Air at up to 7 bar drives this piston down an 80 mm barrel, and the piston pushes a plunger into oil. Air on its underside brings it back. It makes up to ten cycles a minute.

Heights are from the barrel's lower inner face. Three rubber buffers, 52 mm inside and 72 mm outside, stand there 24 mm high. Inside them is a fixed gland, 50 mm across and 20 mm high. When a punch breaks through, the piston hits the buffers and squeezes them by an estimated 6 mm, still to be tested. It must not hit the gland.

The upper end is at 286 mm. A rubber bumper, 48 mm across, 34 mm inside and 5 mm thick, rides on the piston and meets it. The piston needs 225 mm of travel down to the buffers.

The plunger is 19.95 mm across. Raised, its top is at 263 mm, with an M10 thread 22 mm deep. The seals are two cups, 70 x 80 x 7, and a wear band, 1.5 mm thick and 8 wide. A bonded seal, 16 mm across and 1.5 mm thick, goes under the head of the plunger's screw. The air is damp and oily. Annual quantity: 300.

Between buffers and upper end there are 286 - 24 - 225 = 37 mm for piston and bumper. The piston is 34 mm high, and the bumper lies 2 mm deep in its top, so 3 mm of rubber stands out.

It is turned from 6061 and weighs about 0.35 kg. Steel would weigh 1.0 kg, and the piston is stopped twice a cycle.

The underside has a recess 52 mm wide and 4 mm deep. With the buffers squeezed by 6 mm, its roof is still 2 mm above the gland. Without it, the piston would strike the gland after 4 mm.

The outside is 79.6 mm, so the wear band touches the barrel and the metal doesn't. A cup lies on each side of the band, since air pushes from both ends.

The plunger stands in a 20 mm socket, cut in the same chucking as the grooves. An M10 screw holds it through a 6 mm web, which sees 3,500 / (π x 20 x 6) = 9 N/mm2 in shear. The bonded seal under the screw's head keeps air from leaking through the hole. The head is sunk 12 - 1.5 - 10 = 0.5 mm below the bumper.

The part in CadQuery (millimetres):

```python
"""Booster piston. Air on both sides.
z = 0 is its underside, which is 249 mm above the barrel's lower inner face when the piston is raised"""

import cadquery as cq

M10_CLEAR = 10.5  # clearance drill
BASE_T, DAYLIGHT, TOP_T = 35, 405, 30
TOP_UNDER = BASE_T + DAYLIGHT
DECK = TOP_UNDER + TOP_T  # upper face of the plate that carries the cylinder; heights in _Z are from the press's foot
FLANGE_T = 20
HEAD_T = 30
WORK_BARREL_L = 165
BLOCK_T = 30
TOP_BARREL_L = 306
HEAD_Z = DECK + FLANGE_T
WORK_BARREL_Z = HEAD_Z + HEAD_T
BLOCK_Z = WORK_BARREL_Z + WORK_BARREL_L
TOP_BARREL_Z = BLOCK_Z + BLOCK_T
CAP_Z = TOP_BARREL_Z + TOP_BARREL_L
BOOST_BORE = 80
SPIGOT_H = 10
CUP_WALL = 5
CUP_GROOVE = 8
BAND_T, BAND_W = 1.5, 8
PISTON_GAP, PISTON_EDGE = 0.4, 0.8  # the gap is on the diameter; the wear band carries the piston
PLUNGER_D = 20
BOOST_STROKE = 225
GLAND_Z = TOP_BARREL_Z + SPIGOT_H
BUMPER_T = 5
BUMPER_SEAT_D = 48.4
BUMPER_SUNK = 2
BUFFER_BORE = 52
BUFFER_T = 8
BUFFERS = 3
GLAND_ROOM = 4  # in the booster piston, so that the buffers can give by a third before it meets the gland
BOOST_PISTON_Z = GLAND_Z + BUFFERS * BUFFER_T + BOOST_STROKE
BOOST_PISTON_H = CAP_Z - SPIGOT_H - (BUMPER_T - BUMPER_SUNK) - BOOST_PISTON_Z
BOOST_GROOVES = (2.5, 13, 23.5)  # lower cup, wear band, upper cup
PLUNGER_SOCKET, PLUNGER_SCREW_SEAT, PLUNGER_SCREW_SINK_D = 14, 20, 20


def round_bar(d, z0, z1):
    return cq.Workplane("XY", origin=(0, 0, z0)).circle(d / 2).extrude(z1 - z0)


def groove(inner, outer, z, width):
    return cq.Workplane("XY", origin=(0, 0, z)).circle(outer / 2).circle(inner / 2).extrude(width)


def piston_grooves(body, barrel_bore, places):
    """Two U-cups, heels together, with a wear band between them."""
    lower, band, upper = places
    for z in (lower, upper):
        body = body.cut(groove(barrel_bore - 2 * CUP_WALL, barrel_bore, z, CUP_GROOVE))
    return body.cut(groove(barrel_bore - 2 * BAND_T, barrel_bore, band, BAND_W))


piston = round_bar(BOOST_BORE - PISTON_GAP, 0, BOOST_PISTON_H).edges("%CIRCLE").chamfer(PISTON_EDGE)
piston = piston_grooves(piston, BOOST_BORE, BOOST_GROOVES)
piston = (
    piston
    .cut(round_bar(BUFFER_BORE, 0, GLAND_ROOM))
    .cut(round_bar(BUMPER_SEAT_D, BOOST_PISTON_H - BUMPER_SUNK, BOOST_PISTON_H))
    .cut(round_bar(PLUNGER_D, 0, PLUNGER_SOCKET))
    .cut(round_bar(M10_CLEAR, 0, BOOST_PISTON_H))
    .cut(round_bar(PLUNGER_SCREW_SINK_D, PLUNGER_SCREW_SEAT, BOOST_PISTON_H))
)

result = piston
```
